This case carries the gears that lift balls in a table tennis robot. Origin: the pickup wheel's axis; depth counts from the case's rim, where a 2 mm flat cap lies on it.

- Main gear at 0, 0: 59 mm across, 7.2 mm bore; its hub reaches 10.7 mm deep. The pickup wheel sits on its front, held by a washer and a 2.9 mm screw 12.5 mm above the rim.
- Second gear at -33.1, 5.8: 40 mm across, 3.7 mm bore, 10 mm deep.
- First gear at -56.3, 12.0: 33 mm across, 3.8 mm bore, 10.7 mm deep.
- Motor pinion at -50.9, 32.1: 12 mm across.
- Four 2.9 × 13 mm screws to the panel in front, driven from behind, at (-69, -11), (-69, 43), (50, 45), (57, -29).

A jam loads the second gear with 35 N, 3 mm deep. Behind the rim there is 14.5 mm of room, but only 13.8 mm at two M4 screw heads that the case passes on its way down into place. 3,000 a year.

The gear centres decide how the train runs, so all three axles belong to one piece: posts moulded with the case. Glass-filled nylon keeps them stiff.

The case is a tray 13.3 mm deep overall, with a 2.5 mm floor and 2 mm walls. Two posts, 3.6 mm at the root, pass 1.8 mm above the rim so that the cap can hold their tips. Standing alone, the second would see 35 N × 7.8 mm on 4.6 mm³, about 60 MPa; the cap relieves it. A 7 mm collar, 0.7 mm high, carries the second gear's face.

The main post is 7 mm thick and ends 12.5 mm above the rim, with a 2.5 mm hole for the wheel's screw. It is cored from behind, which avoids a thick, sinking section.

Four wells sink the panel screws' heads to 2 mm below the rim, so 13 mm screws reach through and nothing stands out behind.

The part in CadQuery (millimetres):

```python
"""Feed case. The mounting plate, on whose posts the feed gears run.

X runs across, Y up and Z forward. The pickup wheel's axis stands at x = 0, y = 92; the rim lies at z = -4.5, and depth runs from it toward -Z.
"""

from math import cos, radians, sin, tan
import cadquery as cq

DRAFT = 1
DEEP_DRAFT = 0.5
WALL = 2
PLATE = 2.5
CORNER_R = 1.2
STIFF_PILOT = {2.2: 1.9, 2.9: 2.5, 3.5: 3}  # cored holes for thread-forming screws in glass-filled nylon
CLEAR = {2: 2.3, 2.2: 2.5, 2.5: 2.8, 2.9: 3.2, 3: 3.3, 3.5: 3.9, 4: 4.4, 5: 5.3}
FEED_AT = (0, 92)
FEED_MODULE = 0.8
FEED_PINION = 12
FEED_GEARS = (40, 48, 72)
FEED_FACE = 4
FEED_ANGLES = (75, 165, 170)  # where each driver lies, seen from the gear that it drives
CAP_BACK = -4.5
REAR_GEARS = -10.5
CASE_FLOOR = -15.3
CASE_EDGE = [(-77, 73, 7), (-77, 143, 7), (57, 145, 7), (66, 55, 7), (-30, 55, 15)]
CASE_SCREWS = [(-69, 81), (-69, 135), (50, 137), (57, 63)]
GEAR_POST = 3.5
MAIN_POST = 7
MAIN_POST_TOP = 8
THRUST_D = 7


def polar(radius, angle, about=(0, 0)):
    return about[0] + radius * cos(radians(angle)), about[1] + radius * sin(radians(angle))


def lean(length, angle=DRAFT):
    return length * tan(radians(angle))


def centres(module, one, other):
    return module * (one + other) / 2


SECOND_AT = polar(centres(FEED_MODULE, FEED_PINION, FEED_GEARS[2]), FEED_ANGLES[2], FEED_AT)
FIRST_AT = polar(centres(FEED_MODULE, FEED_PINION, FEED_GEARS[1]), FEED_ANGLES[1], SECOND_AT)


def disc(at, d, start, end, draft=DRAFT):
    """A round body along Z from start to end; it narrows by the draft on its way."""
    return cq.Workplane("XY", origin=(*at, start)).circle(d / 2).extrude(end - start, taper=draft)


def case_outline(inset=0):
    """Straight lines through the points at the rim; a third number rounds that corner."""
    spots = [cq.Vector(x, y) for x, y, _ in CASE_EDGE]
    line = cq.Workplane("XY", origin=(0, 0, CAP_BACK))
    for k, spot in enumerate(spots):
        radius = CASE_EDGE[k][2]
        back = (spots[k - 1] - spot).normalized()
        on = (spots[(k + 1) % len(spots)] - spot).normalized()
        half = back.getAngle(on) / 2
        reach = radius / tan(half)
        first = spot + back * reach
        middle = spot + (back + on).normalized() * (radius * (1 / sin(half) - 1))
        last = spot + on * reach
        line = line.lineTo(first.x, first.y) if k else line.moveTo(first.x, first.y)
        line = line.threePointArc((middle.x, middle.y), (last.x, last.y))
    line = line.close()
    return line.offset2D(-inset) if inset else line


def rounded_room(sketch, floor, radius):
    """A drafted room whose floor meets its walls in a radius."""
    return sketch.extrude(floor - CAP_BACK, taper=DRAFT).faces("<Z").edges().fillet(radius)


def screw_well(part, at, size, mouth, end, within):
    """A tube along Z that sinks a screw's head from the outer face down to a floor at its end."""
    wide = 2 * size + 0.6 + 2 * lean(end - mouth, DEEP_DRAFT)
    return (
        part.union(disc(at, wide + 3, mouth, end, DEEP_DRAFT).intersect(within))
        .cut(disc(at, wide, mouth, end - WALL, DEEP_DRAFT))
        .cut(disc(at, CLEAR[size], end, end - WALL, 0))
    )


back = CASE_FLOOR - PLATE
body = rounded_room(case_outline(), back, CORNER_R + WALL)
case = body.cut(rounded_room(case_outline(WALL), CASE_FLOOR, CORNER_R))
for at in CASE_SCREWS:
    case = screw_well(case, at, 2.9, back, CAP_BACK, body)
for at in (FIRST_AT, SECOND_AT):
    case = case.union(disc(at, GEAR_POST + 0.1, CASE_FLOOR, -PLATE - 0.2, DEEP_DRAFT))
case = (
    case.union(disc(SECOND_AT, THRUST_D, CASE_FLOOR, REAR_GEARS - FEED_FACE - 0.1))
    .union(disc(FEED_AT, MAIN_POST, CASE_FLOOR, MAIN_POST_TOP, DEEP_DRAFT))
    .cut(disc(FEED_AT, 3.6, back, MAIN_POST_TOP - 10, DEEP_DRAFT))
    .cut(disc(FEED_AT, STIFF_PILOT[2.9], MAIN_POST_TOP, MAIN_POST_TOP - 10, 0))
)

result = case
```
